This part ties the chair's left arm to the seat. The arm frame also holds up the back, so the joint works hard.

Use the top of the seat board as height zero, with x from the seat's centre plane and y rearward from a line 187 mm ahead of the board's rear edge. The board is 12 mm plywood and its edge is at x = 229. The arm's flat face lies against the seat cover, whose inside is at x = 254. Two M8 bolts come in horizontally through the arm and cover, at y = −34.4, 44.3 up, and y = 107.7, 26.8 up. The customer fits them from outside, with no access behind.

The padding's side is about 60 mm high at the front bolt and 53 behind the rear one. Someone may press 450 N down on the arm at x = 285. A push on the back puts 90 Nm on the bolt pair, in the arm's plane. Indoors; 20,000 a year.

The bolts need steel directly behind the cover, 25 mm outside the board, so the part is an angle: a foot on the board and an upright with its outer face at x = 254. It is stamped and folded from 4 mm S355 strip, then zinc plated. The inside bend radius is 8 mm.

The bolts are 143 mm apart, so 90 Nm loads each with about 0.63 kN. Two 10.5 mm holes take M8 weld nuts on the inner face, since nobody can reach behind. The upright's top slopes with the bolts, 11 to 14 mm above their centres, and stays within the padding.

The foot is 184 mm long and reaches 89 mm inward. Four M6 screws come up through the board into tapped holes, 24 and 52 mm inside its edge. With 450 N on the arm, the rail tries to tip about that edge with 25 Nm, which pulls each inner screw with only 0.2 kN.

The part in FreeCAD (millimetres):

```python
"""Left seat rail; z = 0 lies 13 mm below the top of the seat board."""

from math import radians, sqrt, tan

import FreeCAD as App
import Part
from FreeCAD import Vector

PLATE_T = 4
PIVOT_Y = -30
PIVOT_Z = 385
PIVOT_DROP = 19
PITCH = 4
CLOTH = 1
BOARD = 12  # flat plywood boards
BOARD_TOP = CLOTH + BOARD
HALF = 254  # half width of the padding where the arms bolt on
RAIL_T = 4
RAIL_BEND = 8
RAIL_EDGE = 13
RAIL_SHOULDER = 36
RAIL_R = 10
RAIL_HOLE = 10.5
SCREW_D = 6
SEAT_RAIL = dict(start=-49, end=135, inner=165, xs=(177, 205), ys=(-35, 120))  # its foot and the screws in it
ARM_REAR = 185
ARM_Z = 453
ARM_RISE = 3
SEAT_BOLTS_Y = (103, -40)
PIVOT = Vector(0, PIVOT_Y, PIVOT_Z)
SEAT = App.Placement(PIVOT, App.Rotation(Vector(1, 0, 0), PITCH)) * App.Placement(
    Vector(0, -PIVOT_Y, PIVOT_DROP + PLATE_T), App.Rotation()
)


def within(frame, *point):
    """A point of the chair in the coordinates of the seat or the back."""
    return tuple(frame.inverse().multVec(Vector(*point)))


def channel(inner, width, high, wall, bend):
    """Section of one side of a bent U, from x = inner outwards, its web on y = 0."""
    x = width / 2
    r = bend + wall

    def at(px, pz):
        return Vector(px, 0, BOARD_TOP + pz)

    def middle(radius):
        return at(x - r + radius / sqrt(2), r - radius / sqrt(2))

    edges = [
        Part.makeLine(at(inner, 0), at(x - r, 0)),
        Part.Arc(at(x - r, 0), middle(r), at(x, r)).toShape(),
        Part.makeLine(at(x, r), at(x, high)),
        Part.makeLine(at(x, high), at(x - wall, high)),
        Part.makeLine(at(x - wall, high), at(x - wall, r)),
        Part.Arc(at(x - wall, r), middle(bend), at(x - r, wall)).toShape(),
        Part.makeLine(at(x - r, wall), at(inner, wall)),
        Part.makeLine(at(inner, wall), at(inner, 0)),
    ]
    return Part.Face(Part.Wire(edges))


SEAT_BOLTS = [(y, ARM_Z + (ARM_REAR - y) * tan(radians(ARM_RISE))) for y in SEAT_BOLTS_Y]
SEAT_RAIL |= dict(bolts=[within(SEAT, 0, *p)[1:] for p in SEAT_BOLTS])


def rail_screws(rail):
    return [(x, y) for x in rail["xs"] for y in rail["ys"]]


def rail_outline(rail):
    """y and z of the corners of a rail's upright, which ends just above the arm's bolts."""
    first, last = sorted(rail["bolts"])
    return [
        (rail["end"], RAIL_SHOULDER),
        (last[0] + RAIL_R, last[1] + RAIL_EDGE),
        (rail["start"], first[1] + RAIL_EDGE),
    ]


rail = SEAT_RAIL

corners = [(rail["start"], 0), (rail["end"], 0), *rail_outline(rail)]
points = [Vector(rail["inner"], y, z) for y, z in corners]
upright = Part.Face(Part.makePolygon(points + points[:1])).extrude(Vector(HALF, 0, 0))
upright = upright.makeFillet(
    RAIL_R, [e for e in upright.Edges if e.BoundBox.XLength > 1 and e.CenterOfMass.z > 1]
)
bolt_holes = [
    Part.makeCylinder(RAIL_HOLE / 2, 2 * HALF, Vector(0, y, z), Vector(1, 0, 0)) for y, z in rail["bolts"]
]

section = channel(rail["inner"], 2 * HALF, 120, RAIL_T, RAIL_BEND)
result = section.translated(Vector(0, -200, 0)).extrude(Vector(0, 400, 0))
result = result.common(upright).cut(bolt_holes)
result = result.makeFillet(
    RAIL_R,
    [e for e in result.Edges if e.BoundBox.ZLength > 1 and e.CenterOfMass.x < rail["inner"] + 0.01],
)
screw_holes = [
    Part.makeCylinder(SCREW_D / 2, RAIL_T + 2, Vector(x, y, BOARD_TOP - 1)) for x, y in rail_screws(rail)
]
result = result.cut(screw_holes)

Part.show(result)
```
